Background: a robot's bend joint is driven from one side, by gears behind it. This part houses both.

Origin: wrist centre, bend axis upward.
- Forearm joint: 120 behind. Threads M6 at (±26.5, −18) and (±32, 22), screws from behind at (±31, 78), dowels 5 mm at (±32.5, 50).
- Gears, tip 48, at heights 0, 45 and 90, from 93 to 119 behind. Idler pin 10 mm, its end at 86.
- Bearings: two 20 × 32 × 7 at height 90, 54 to 61 and 85 to 92 behind; one 17 × 26 × 5 at height 0, 87 to 92.
- Bend reducer: seat at height 62, output downward, flange 138, twelve M5 on 124.
- Cover: face at 114, spigot 104, eight M5 on 128.
- The driven wrist, 122 in diameter, turns ±120° up to height 46. Its neck, which points forward at zero, flares to 112 across at 78.5 from the centre, and to 148 at 117.
- Peak torque: bend 280 N m, roll 390 N m. Grease inside, spatter outside.
- 400 a year.

The part rides at the arm's end, so it is aluminium A356, sand cast on its side round one core. A drum on the bend axis and a flat gear case behind it are joined by a cheek on the upper side only. The space below stays free for the driven wrist.

The drum is 149 mm across, which leaves 5.5 mm of wall round the reducer's flange. Its underside is at height 49, 3 mm above the turning wrist. The case begins 84 mm behind the centre, clear of that wrist's 61 mm radius. At 120° the wrist's neck passes the case's front corner by about 2 mm, so the case can't be wider than its 78 mm.

The gears run in one milled pocket, 52 mm wide and 28 deep, 2 mm clear of their tips. It is cut from the joint face together with the bearing seats, so the gear centres agree.

The two cheek bearings have bonded seats. Of the two dowel holes, one is a slot, so that their spacing may scatter.

The model, in CadQuery:

```python
"""Outer wrist."""

import math
import cadquery as cq

TOP = cq.Plane((0, 0, 0), (1, 0, 0), (0, 0, 1))
BOTTOM = cq.Plane((0, 0, 0), (1, 0, 0), (0, 0, -1))
LEFT = cq.Plane((0, 0, 0), (0, -1, 0), (-1, 0, 0))
FRONT = cq.Plane((0, 0, 0), (1, 0, 0), (0, -1, 0))
REAR = cq.Plane((0, 0, 0), (-1, 0, 0), (0, 1, 0))
STOCK = 3
DRAFT = 1.5
LEAD_IN = 0.5
PILOT_PLAY = 0.02
TIGHT = 0.01
BOND = 0.03
DRILL_POINT = 140
PITCH = {5: 0.8, 6: 1}
CORE = {5: 4.2, 6: 5}
M6_CLEAR, M6_COUNTERBORE = 6.6, 11
WAVE_FLANGE, WAVE_CASE_CIRCLE, WAVE_CASE_COUNT = 138, 124, 12
B6804_OUTSIDE = 32
B6803_OUTSIDE, B6803_WIDTH = 26, 5
SETTING = 1
PINION_BACK, WHEEL_BACK = 53, 27  # from the cones' apex
DOWEL_RUN = 1  # how much longer than wide a dowel's slot is
PLUG_THREAD = 10  # screw plugs M10 x 1
PIN_SUNK = 6
CASE_FRONT, CASE_FLOOR, CASE_JOINT, CASE_HALF = 84, 92, 120, 39  # the transfer case at the forearm's end
IDLER_UP = 1.5 * 30
CHEEK_UP = 2 * IDLER_UP
CASE_TOP = CHEEK_UP + 34
WRIST_DRUM, DRUM_UNDER, DRUM_TOP, DRUM_BORE = 149, 49, 114, 104
BEND_SEAT = CHEEK_UP - (WHEEL_BACK + SETTING)
CHEEK_RACE, CASE_CROWN = PINION_BACK + SETTING, 400


def bolt_circle(diameter, count, first=0):
    angles = [math.radians(first + 360 * k / count) for k in range(count)]
    return [(diameter / 2 * math.cos(a), diameter / 2 * math.sin(a)) for a in angles]


def both_sides(*points):
    return [(side * x, y) for x, y in points for side in (1, -1)]


def spun(profile, side, points):
    """An anticlockwise (radius, z) outline turned about the side's z, at each point."""
    tool = cq.Workplane("XZ").polyline(profile).close().revolve(360, (0, 0, 0), (0, 1, 0)).val()
    return cq.Workplane(side).pushPoints(points).eachpoint(lambda at: tool.moved(at), True)


def seat(side, d, floor, top, at=(0, 0)):
    """A bore with a lead-in."""
    r = d / 2
    return spun([(0, floor), (r, floor), (r, top - LEAD_IN), (r + LEAD_IN + 0.2, top + 0.2), (0, top + 0.2)], side, [at])


def drilled(side, points, top, d, depth, wide=0, sunk=0):
    """Drilled holes, widened for a thread or a screw's head as far as sunk."""
    steps = [(0, top - depth - d / 2 / math.tan(math.radians(DRILL_POINT / 2))), (d / 2, top - depth)]
    if wide:
        steps += [(d / 2, top - sunk), (wide / 2, top - sunk)]
    return spun(steps + [(steps[-1][0], top + STOCK), (0, top + STOCK)], side, points)


def tapped(side, size, points, top, grip):
    pitch = PITCH[size]
    return drilled(side, points, top, CORE[size], grip + 4 * pitch, size, grip + 2 * pitch)


# The bend drum, its cheek, and the transfer case.
crown = cq.Workplane("XY", origin=(0, CASE_FRONT + CASE_CROWN, -100)).circle(CASE_CROWN).extrude(300)
case = (
    cq.Workplane(REAR)
    .workplane(offset=CASE_FRONT - 1)
    .polyline([
        (0, -CASE_HALF), (CASE_HALF, 1 - CASE_HALF), (CASE_HALF, CASE_TOP - 1),
        (0, CASE_TOP), (-CASE_HALF, CASE_TOP - 1), (-CASE_HALF, 1 - CASE_HALF),
    ])
    .close()
    .extrude(CASE_JOINT - CASE_FRONT + 1)
    .edges("|Y").edges("<X or >X").fillet(CASE_HALF - 1.5)
    .intersect(crown)
    .faces("<Y").edges().fillet(4)
)

# A rounded box whose top and bottom fall away from the parting at x = 0.
half, low, high = CASE_HALF - 4, DRUM_UNDER + 3, DRUM_TOP - 1
fall = half * math.tan(math.radians(DRAFT))
cheek = (
    cq.Workplane(REAR)
    .workplane(offset=50)
    .polyline([(0, low), (half, low + fall), (half, high - fall), (0, high), (-half, high - fall), (-half, low + fall)])
    .close()
    .extrude(CASE_FRONT + 8 - 50)
    .edges("|Y").edges("<X or >X").edges("<Z").fillet(8)
    .edges("|Y").edges("<X or >X").edges(">Z").fillet(16)
)

drum = cq.Workplane("XY", origin=(0, 0, DRUM_UNDER)).circle(WRIST_DRUM / 2).extrude(DRUM_TOP - DRUM_UNDER)
wrist = case.union(cheek).union(drum)

# The drum's bores and the screws of its cover and reducer
wrist = (
    wrist
    .cut(seat(TOP, DRUM_BORE, BEND_SEAT - STOCK - 1, DRUM_TOP))
    .cut(seat(BOTTOM, WAVE_FLANGE, -BEND_SEAT, -DRUM_UNDER))
    .cut(tapped(TOP, 5, bolt_circle(128, 8, 22.5), DRUM_TOP, 10))
    .cut(tapped(BOTTOM, 5, bolt_circle(WAVE_CASE_CIRCLE, WAVE_CASE_COUNT, 180 / WAVE_CASE_COUNT), -BEND_SEAT, 12))
)

# The transfer case's pocket, bearings and idler pin
pocket = (
    cq.Workplane(REAR)
    .workplane(offset=CASE_FLOOR)
    .center(0, CHEEK_UP / 2)
    .slot2D(CHEEK_UP + 52, 52, 90)
    .extrude(CASE_JOINT + 1 - CASE_FLOOR)
)
cheek_bore = cq.Workplane(REAR).workplane(offset=44).center(0, CHEEK_UP).circle(28 / 2).extrude(CHEEK_RACE - 44)
relief = cq.Workplane(REAR).workplane(offset=CASE_FLOOR - B6803_WIDTH - 1).circle(23 / 2).extrude(1)
wrist = (
    wrist
    .cut(pocket)
    .cut(seat(REAR, B6804_OUTSIDE + BOND, CHEEK_RACE, CASE_FLOOR, (0, CHEEK_UP)))
    .cut(cheek_bore)
    .cut(seat(REAR, B6803_OUTSIDE - TIGHT, CASE_FLOOR - B6803_WIDTH, CASE_FLOOR))
    .cut(relief)
    .cut(seat(REAR, 10, CASE_FLOOR - PIN_SUNK, CASE_FLOOR, (0, IDLER_UP)))
)

# For a pair of dowels: a reamed hole places the piece, and a slot that points at the hole clocks it, so their distance may scatter.
dowel_slot = (
    cq.Workplane(REAR)
    .workplane(offset=CASE_JOINT - 9)
    .center(-32.5, 50)
    .slot2D(5 + DOWEL_RUN, 5 + PILOT_PLAY)
    .extrude(9.5)
)
wrist = (
    wrist
    .cut(tapped(REAR, 6, both_sides((31, 78)), CASE_JOINT, 13))
    .cut(drilled(REAR, [(32.5, 50)], CASE_JOINT, 5, 9))
    .cut(dowel_slot)
)

CASE_SCREWS = both_sides((26.5, -18), (32, 22))
CASE_PORTS = [(-(CASE_FLOOR + CASE_JOINT) / 2, up) for up in (0, 64)]
wrist = (
    wrist
    .cut(drilled(FRONT, CASE_SCREWS, -CASE_FRONT, M6_CLEAR, CASE_JOINT - CASE_FRONT + 1, M6_COUNTERBORE, 6))
    # One of two dimples that line up when a joint stands at zero.
    .cut(drilled(FRONT, [(0, 66)], WRIST_DRUM / 2, 3, 1.5))
    # A thread for a taper plug, which ends flush.
    .cut(drilled(LEFT, CASE_PORTS, CASE_HALF, PLUG_THREAD - 1, 18, PLUG_THREAD, 16))
)

result = wrist
```
